The hub carries an encoder's glass code disc on the tail of a motor shaft. Distances run rearward from the rear face of the bearing's inner ring.

- Shaft stub: 7.98 mm across up to 3.6 mm, then a D-shaped end 6.5 mm across, its flat 2.5 mm from the axis, up to 5.1 mm. It has an M3 thread in its end. The journal stops 0.3 mm short of the ring's face.
- The inner ring measures 15.1 mm over its rim and must be clamped to the shaft.
- The disc is 32 mm across with a 12 mm bore, 1 mm thick. Its front face lies at 3.8 mm. It is centred by its track, at 13.2 mm radius, after the hub is fixed, its index is set to the shaft's keyway, and it is then bonded.
- A detector board reaches in to 9.8 mm from the axis, its surface at 2.3 mm.
- Another board lies at 10.5 mm, with a 7 mm hole.
- Disc and hub ask 0.05 N m at peak acceleration.
- Fitting must put no press force through the bearings.

100,000 a year.

No press force means a slip fit, so one central M3 screw does the clamping. The 8 mm bore has about 0.02 mm of play on the stub. That play does not reach the reading, because the disc is centred afterwards.

The 13 mm nose bears on the inner ring alone. With 1.6 kN from the screw, friction there holds 1,600 × 0.12 × 5.9 mm, about 1.1 N m against the 0.05 asked. A D-shaped pocket, its flat 2.6 mm from the axis, keeps the hub the right way round, to about 2.5° either way, and backs the friction up. The exact angle is set with the disc, before it is bonded. The pocket ends 0.4 mm beyond the stub, so the screw pulls on the ring and not on the stub's end.

The 18 mm flange puts the disc at 3.8 mm and stays 0.8 mm inside the detector board's edge. The disc's pilot is 11.8 mm, which leaves 0.1 mm all round for centring.

I turn it from 6061-T6 for low inertia, with bore, nose and disc seat in one chucking so that they run true together. Only the pocket is milled.

CAD program (CadQuery, mm):

```python
"""Encoder hub. Its bore centres it on the stub, the pocket's flat clocks it, and its screw draws its nose against the rear bearing's inner ring."""

import cadquery as cq

M3_CLEAR = 3.4
LEAD_IN = 0.4
REAR_SHOULDER = 1.5
NECK_D = 13
STUB_BORE = 8
STUB_L = 5.4
TANG = (6.5, 2.5, 1.5)  # the stub's D-shaped end, which turns the hub: size, axis to flat, length
DISC = (12, 32, 1)  # bore, outside, glass
DISC_H = 2.3
HUB_FLANGE = (18, 1.5)
HUB_PILOT_D = DISC[0] - 0.2  # room to centre the disc by its track
HUB_L = 7.5
HUB_WEB = 2
HUB_BORE_L = STUB_L - TANG[2]
HUB_POCKET = (7.2, TANG[1] + 0.1, 1.5)  # for the stub's D-shaped end: size, axis to flat, corner radius

HUB_SEAT = REAR_SHOULDER + DISC_H

flange, back, bore = HUB_FLANGE[0] / 2, HUB_SEAT - HUB_FLANGE[1], STUB_BORE / 2
size, flat, corner = HUB_POCKET
hub = (
    cq.Workplane("XZ")
    .polyline([(bore + LEAD_IN, 0), (NECK_D / 2, 0), (NECK_D / 2, back), (flange, back), (flange, HUB_SEAT), (HUB_PILOT_D / 2, HUB_SEAT),
               (HUB_PILOT_D / 2, HUB_L - LEAD_IN), (HUB_PILOT_D / 2 - LEAD_IN, HUB_L), (M3_CLEAR / 2, HUB_L), (M3_CLEAR / 2, HUB_BORE_L),
               (bore, HUB_BORE_L), (bore, LEAD_IN)])
    .close()
    .revolve(360, (0, 0, 0), (0, 1, 0))
)
pocket = (
    cq.Sketch()
    .circle(size / 2)
    .push([(flat + size / 2, 0)])
    .rect(size, size, mode="s")
    .reset()
    .vertices(">X")
    .fillet(corner)
)
hub = hub.cut(cq.Workplane("XY").placeSketch(pocket).extrude(HUB_L - HUB_WEB))

result = hub
```
